The drone's centre frame is two thin plates with 50 mm clear between them, and each of its four legs is fixed under the lower one. Design the piece that fills the gap above one leg fitting and brings the leg's bending into both plates.

Two M4 screws, 60 mm long, come down through the upper plate, pass through this piece and end in the leg fitting. They stand 32 mm apart, in the plane in which the leg leans. Midway between them, on the lower plate, two screw heads of 7.6 mm diameter sit 9 mm to either side of the screws' line.

A 3 g landing puts 370 N on the foot, 139 mm outboard, so 51 N m arrives here. It lives outdoors at -20 to +50 °C. We need 400 a year, and every gram flies.

The plates' middles lie 52 mm apart, so 51 N m becomes about 1 kN in the plane of each. Two separate posts would have to bend to pass that on; one solid block works as a web between the plates.

I saw it from 50 x 10 mm flat bar in 6061. The bar's width fills the gap, and the sawn ends touch nothing. The two screw heads leave 10.4 mm between them, so a thickness of 10 mm just fits. A length of 41 mm leaves 2.25 mm of metal outside each 4.5 mm screw hole.

The middle of the block does little, so two 18 mm cross holes, 23 mm apart, take out 14 g. They leave 5 mm between them, 4.5 mm to the plates and 4.75 mm to the screw holes, enough to keep the web stiff. The rest is drilling in a jig, tumbling and anodising.

The part in FreeCAD (millimetres):

```python
"""Leg block. It takes the leg's moment into both plates as shear"""

import FreeCAD as App
import Part
from FreeCAD import Vector

CLEAR = {2: 2.4, 2.5: 2.9, 3: 3.4, 4: 4.5, 5: 5.5}  # clearance holes, by thread
PLATE_GAP = 50
LEG_POSTS = [(-24, 0), (8, 0)]
LEG_BLOCK, LEG_BLOCK_HOLE, LEG_BLOCK_PITCH = (41, 10), 18, 23  # between the plates, over each socket
LEG_POST_PITCH = LEG_POSTS[1][0] - LEG_POSTS[0][0]

length, width = LEG_BLOCK
block = Part.makeBox(length, width, PLATE_GAP, Vector(-length / 2, -width / 2, -PLATE_GAP / 2))

holes = []
for side in (-1, 1):
    holes.append(Part.makeCylinder(CLEAR[4] / 2, PLATE_GAP + 2,
                                   Vector(side * LEG_POST_PITCH / 2, 0, -PLATE_GAP / 2 - 1)))
    holes.append(Part.makeCylinder(LEG_BLOCK_HOLE / 2, 2 * width,
                                   Vector(0, -width, side * LEG_BLOCK_PITCH / 2), Vector(0, 1, 0)))

result = block.cut(holes)
Part.show(result)
```
